We need the cutting jaw of a hand-operated bolt cutter, 100,000 a year, two per tool. The second jaw is the same piece turned over about the X axis, and the edges meet on that axis.

Datum: the closing line, level with the pivot; X runs toward the handles, Y outward.

- Pivot bolt at (0, 18), shank 8.96 mm, between two flat straps 7.04 mm apart that cover X = -12 to +12.
- Drive bolt at (62.5, 21), shank 6.2 mm, in a fork 7.2 mm wide. On the handle side the tail has 8.5 mm of room round the bolt's centre.
- A 6.5 x 6.5 mm roller at (0, 0), half in each jaw, keeps the two in step.

The jaw rocks open by 12 degrees. It must cut 4.76 mm steel rod, with 17.8 kN at X = -15 and 4.3 kN at the drive bolt. Blades should reach about 40 mm ahead of the pivot. Outdoor use, oiled pivots.

The edge must be hard and the body must survive bending across the pivot, so one hardness will not do. I forge the jaw in 42CrMo4, temper it to 42 HRC and induction harden only the edge. The forging parts in its middle plane with 7 degrees of draft.

The faces are milled to 7 mm, which leaves 0.02 mm a side between the straps. The bores are 9 mm and 6.3 mm, for 0.04 and 0.1 mm of play. The blade ends at X = -39. Its two bevels make a 60 degree wedge with a 0.3 mm land, and run out under the straps.

The roller lies in a 6.6 mm seat. Beside it the heel stands back only 0.6 mm, so the seat still holds the roller when the jaws open; further back the heel slopes away to give room for rocking. Each face has a shallow pocket, 0.8 mm deep, between pivot and tail. The jaw is blackened.

CAD program (OpenSCAD, mm):

```openscad
// Jaw.

$fn = 96;
EPS = 0.01;

JAW_PIVOT = [0, 18];
JAW_TAIL = [62.5, 21];
STRAP_BORE = 9;  // reamed for the bolts' shanks
PIVOT_BORE = 6.3;
DRAFT = 7;
JAW_T = 7;
EDGE_ANGLE = 60;
EDGE_LAND = 0.3;  // the flat on which the edges meet
EDGE_GAP = 0.04;
TIP_X = -39;
BEVEL_END = -9;  // under the strap
JAW_OUTLINE = [
    [TIP_X, -0.6, 1.5], [6, -0.6, 3], [12, 4.9, 8], [57, 13.2, 8], [69.5, 14, 6.8], [70, 28.3, 6.8], [58.5, 28.3, 7],
    [52.5, 24.8, 10], [-9, 31, 32], [-26.5, 20.5, 55], [TIP_X, 5.8, 2]
];
POCKET_FLOOR = [[14.5, 9.8, 1.5], [50.5, 16.4, 2.1], [50.5, 21, 2.1], [14.5, 24, 1.5]];
POCKET_DEPTH = 0.8;
POCKET_DRAFT = 30;
RUNOUT_Y = -1.5;  // apex of the cone in which a bevel runs out under the strap
RUNOUT_Z = -0.55;
HEEL_Y = 0.6;  // the heels stand back so little that the seats keep hold of the roller when open
HEEL_R = 3;
HEEL_RAMP = [[BEVEL_END - 2, -HEEL_Y], [BEVEL_END + 2, HEEL_Y]];
HEEL_RELIEF = [[3, HEEL_Y], [12, 3.2]];  // room for the jaws to rock
SEAT_D = 6.6;

rise = JAW_T / tan(EDGE_ANGLE / 2);

// A closed polyline, each corner [x, y, radius] rounded.
// A counterclockwise one can be drawn in by inset.
function outline(corners, inset = 0) = [
    for (i = [0 : len(corners) - 1])
        let (
            n = len(corners),
            corner = corners[i],
            back = corner - corners[(i + n - 1) % n],
            ahead = corners[(i + 1) % n] - corner,
            heading = atan2(back[1], back[0]),
            turn = (atan2(ahead[1], ahead[0]) - heading + 540) % 360 - 180,
            radius = sign(turn) * corner[2],
            middle = heading + turn / 2,
            centre = [corner[0], corner[1]] - radius / cos(turn / 2) * [sin(middle), -cos(middle)],
            steps = corner[2] > 0 ? $fn / 4 : 0
        )
        for (k = [0 : steps])
            let (a = heading + turn * k / max(steps, 1))
            centre + (radius - inset) * [sin(a), -cos(a)]
];

// A counterclockwise outline raised to height, narrowing by the draft angle.
module drafted(corners, height, draft) {
    base = outline(corners);
    top = outline(corners, height * tan(draft));
    n = len(base);
    polyhedron(
        points = concat(
            [for (p = base) [p[0], p[1], 0]],
            [for (p = top) [p[0], p[1], height]]
        ),
        faces = concat(
            [[for (i = [0 : n - 1]) i]],
            [[for (i = [0 : n - 1]) 2 * n - 1 - i]],
            [for (i = [0 : n - 1]) [i, i + n, (i + 1) % n + n]],
            [for (i = [0 : n - 1]) [i, (i + 1) % n + n, (i + 1) % n]]
        ),
        convexity = 6
    );
}

// The front half of a forged slab, drafted from the parting plane.
module pad(corners, thickness) {
    drafted(corners, thickness / 2, DRAFT);
}

module jaw_forging() {
    for (m = [0, 1])
        mirror([0, 0, m])
            difference() {
                pad(JAW_OUTLINE, JAW_T);
                translate([0, 0, JAW_T / 2 - POCKET_DEPTH])
                    drafted(POCKET_FLOOR, POCKET_DEPTH + EPS, -POCKET_DRAFT);
            }
}

module bores() {
    translate(JAW_PIVOT) cylinder(h = 2 * JAW_T, d = STRAP_BORE, center = true);
    translate(JAW_TAIL) cylinder(h = 2 * JAW_T, d = PIVOT_BORE, center = true);
}

module seat() {
    cylinder(h = 2 * JAW_T, d = SEAT_D, center = true);
}

module heel() {
    linear_extrude(height = 2 * JAW_T, center = true)
        polygon(outline([
            [HEEL_RAMP[0][0], HEEL_RAMP[0][1], 0],
            [HEEL_RAMP[1][0], HEEL_RAMP[1][1], HEEL_R],
            for (corner = HEEL_RELIEF) [corner[0], corner[1], 0],
            [HEEL_RELIEF[1][0], -HEEL_Y - EPS, 0],
            [HEEL_RAMP[0][0], -HEEL_Y - EPS, 0]
        ]));
}

// the land and its two bevels
module bevels() {
    translate([BEVEL_END + TIP_X, EDGE_GAP / 2, 0])
        rotate([90, 0, 90])
            linear_extrude(height = -TIP_X)
                polygon([
                    [0, -EDGE_LAND / 2], [0, EDGE_LAND / 2], [rise, EDGE_LAND / 2 + JAW_T],
                    [-rise, JAW_T], [-rise, -JAW_T], [rise, -EDGE_LAND / 2 - JAW_T]
                ]);
}

module runouts() {
    for (m = [0, 1])
        mirror([0, 0, m])
            translate([BEVEL_END, RUNOUT_Y, RUNOUT_Z])
                cylinder(h = JAW_T, r1 = 0, r2 = rise);
}

module jaw() {
    difference() {
        jaw_forging();
        bores();
        seat();
        heel();
        bevels();
        runouts();
    }
}

jaw();
```
